This cover closes an air bore of a swivel unit at 8 bar and also holds the adjustable stop on which the piston lands with 2,600 N. Outwards from the housing's end face, the housing gives a 46 mm smooth seat from 0 to −5.5 mm and an M44 × 1.5 thread to −17.5; the stop is an M24 × 1.5 sleeve with a 25.9 mm seal land, 6 mm long and centred at −12.4, which moves 1.4 mm each way and must then be halted by its shoulder. A lock nut with a 54 mm collar bears at +12 mm, the next cover's axis is 57 mm away, and coolant reaches the outside. Yearly need: 2,000.

The landing force enters through the sleeve's thread and leaves through the housing's, so both are cut in one solid turned body of 6061-T6. The inner thread is 20 mm long, from +12 to −8 mm; 2,600 N over π × 24 × 20 mm is under 2 MPa.

Below it a 26 mm bore takes the sleeve's O-ring, with a lead-in at its mouth. The step at −8 mm is where the sleeve's shoulder arrives after 1.4 mm, so nobody can screw the stop out under pressure.

An O-ring close under the 54 mm flange seals on the housing's smooth seat and keeps coolant off the thread. With 3 mm between neighbouring covers, a spanner cannot go round the outside. Two 5 mm holes on a 40 mm circle take a pin spanner, and the nut's collar then covers them.

The model, in CadQuery:

```python
"""Stop cover."""

import cadquery as cq
from math import radians, tan

MOUTH_D = 46
COVER_THREAD = 44
EDGE = 0.3
COVER_D = 54
COVER_H = 12
SPIGOT_L, SPIGOT_LAND, COVER_SEAL, COVER_SEAL_AT = 17, 5, (42.5, 2), 2.6
PIN_HOLE, PIN_CIRCLE, PIN_DEPTH = 5, 40, 6  # for a pin spanner
SLEEVE_THREAD = 24
COVER_THREAD_L = 20
COVER_BORE = 26
SLIP = 0.1
UNDERCUT_W, UNDERCUT = 2.65, 2.3  # width and fall in diameter of a fine thread's relief


def half_section(points):
    """A closed (r, z) outline, to be revolved about z."""
    return cq.Workplane("XZ").polyline(points).close()


def point_length(d):
    return d / 2 / tan(radians(59))


def drilled_hole(d, depth):
    """The room of a drilled hole that goes down from z = 0."""
    outline = [(0, 0), (d / 2, 0), (d / 2, -depth), (0, -depth - point_length(d))]
    return half_section(outline).revolve(360, (0, 0, 0), (0, 1, 0))


def gland(seal, face_d):
    """Floor diameter and width of the groove for an O-ring that seals on face_d."""
    bore, cord = seal
    return round(2 * (bore + cord) - face_d, 2), {1: 1.3, 1.5: 2, 2: 2.65, 3.5: 4.6}[cord]


def groove(rim_d, floor_d, width, at):
    """The four (r, z) corners of a groove, z rising."""
    return [
        (rim_d / 2, at - width / 2),
        (floor_d / 2, at - width / 2),
        (floor_d / 2, at + width / 2),
        (rim_d / 2, at + width / 2),
    ]


def spigot_outline():
    """The spigot as (r, z), from its end to the flange."""
    r, land = COVER_THREAD / 2, (MOUTH_D - SLIP) / 2
    return [
        (r - 1, -SPIGOT_L),
        (r, 1 - SPIGOT_L),
        (r, -SPIGOT_LAND),
        (land - EDGE, -SPIGOT_LAND),
        (land, EDGE - SPIGOT_LAND),
        (land, 0),
        (COVER_D / 2 - EDGE, 0),
        (COVER_D / 2, EDGE),
    ]


def spigot_grooves():
    return [
        (COVER_THREAD - UNDERCUT, UNDERCUT_W, -SPIGOT_LAND - UNDERCUT_W / 2),
        (*gland(COVER_SEAL, MOUTH_D), -COVER_SEAL_AT),
    ]


def cover_bore():
    """The stop cover's bore for the sleeve's seal as (r, z), from its lead-in to the thread."""
    r, step = COVER_BORE / 2, COVER_H - COVER_THREAD_L
    return [(r + 0.6, -SPIGOT_L), (r, 1.5 - SPIGOT_L), (r, step), (SLEEVE_THREAD / 2, step)]


cover = half_section([
    *cover_bore()[::-1],
    *spigot_outline(),
    (COVER_D / 2, COVER_H - EDGE),
    (COVER_D / 2 - EDGE, COVER_H),
    (SLEEVE_THREAD / 2, COVER_H),
]).revolve(360, (0, 0, 0), (0, 1, 0))

for floor, width, at in spigot_grooves():
    cover = cover.cut(half_section(groove(MOUTH_D, floor, width, at)).revolve(360, (0, 0, 0), (0, 1, 0)))

pin_hole = drilled_hole(PIN_HOLE, PIN_DEPTH)
for x in (PIN_CIRCLE / 2, -PIN_CIRCLE / 2):
    cover = cover.cut(pin_hole.translate((x, 0, COVER_H)))

result = cover
```
